At each end of its travel, the carriage of a polishing machine first trips a limit switch and then meets a 50 diameter rubber buffer, and this part behind the carriage's 24.5 thick saddle plate serves both. From the saddle's rear face the buffer's axis is 43.5 away and the beam begins at 70.5; the inductive switch has a 26 square face that looks down from 23 above the buffer's axis, between 34.5 and 60.5, and must stay covered until the carriage has gone 30 past its range. The drive can push with 10.5 kN, a 6 mm hood wall lies between part and buffer, and 120 are needed a year.

A solid block does both jobs: its end backs the hood against the buffer, and its top is the switch's target. I saw it from S235 bar, 70 x 60 x 40. Steel is also what an inductive switch sees best.

Standing 60 out from the saddle, it clears the beam by 10.5 and lies under practically the whole switch. Half its height is 20, which leaves a sensing gap of 3. The length of 70 keeps it under the switch up to the buffer.

Two M12 threads, 40 apart and 24 deep, take countersunk screws from the saddle's front. The buffer force tips the block by 10.5 x 43.5 = 457 N m, which puts about 7.7 kN on the outer screw. An M12 carries that easily.

The part in FreeCAD (millimetres):

```python
"""Saddle striker."""

import FreeCAD as App
import Part
from FreeCAD import Vector

Y = Vector(0, 1, 0)
PITCH = {4: 0.7, 5: 0.8, 6: 1, 8: 1.25, 10: 1.5, 12: 1.75, 14: 2, 16: 2, 20: 2.5}


def pair(half, middle=0):
    return (middle - half, middle + half)


SADDLE_STRIKER, STRIKER_SCREWS = (70, 60, 40), pair(20)  # backs the hood where the buffer meets it


def tapped(solid, m, points, way, depth):
    """Blind threads, with the core hole three pitches deeper and the drill's point."""
    core, deep = m - PITCH[m], depth + 3 * PITCH[m]
    for p in points:
        solid = solid.cut(Part.makeCylinder(m / 2, depth, p, way))
        solid = solid.cut(Part.makeCylinder(core / 2, deep, p, way))
        solid = solid.cut(Part.makeCone(core / 2, 0, 0.3 * core, p + way * deep, way))
    return solid


length, height, width = SADDLE_STRIKER
part = Part.makeBox(length, height, width, Vector(-length / 2, 0, -width / 2))
part = tapped(part, 12, [Vector(x, 0, 0) for x in STRIKER_SCREWS], Y, 24)

result = part
Part.show(result)
```
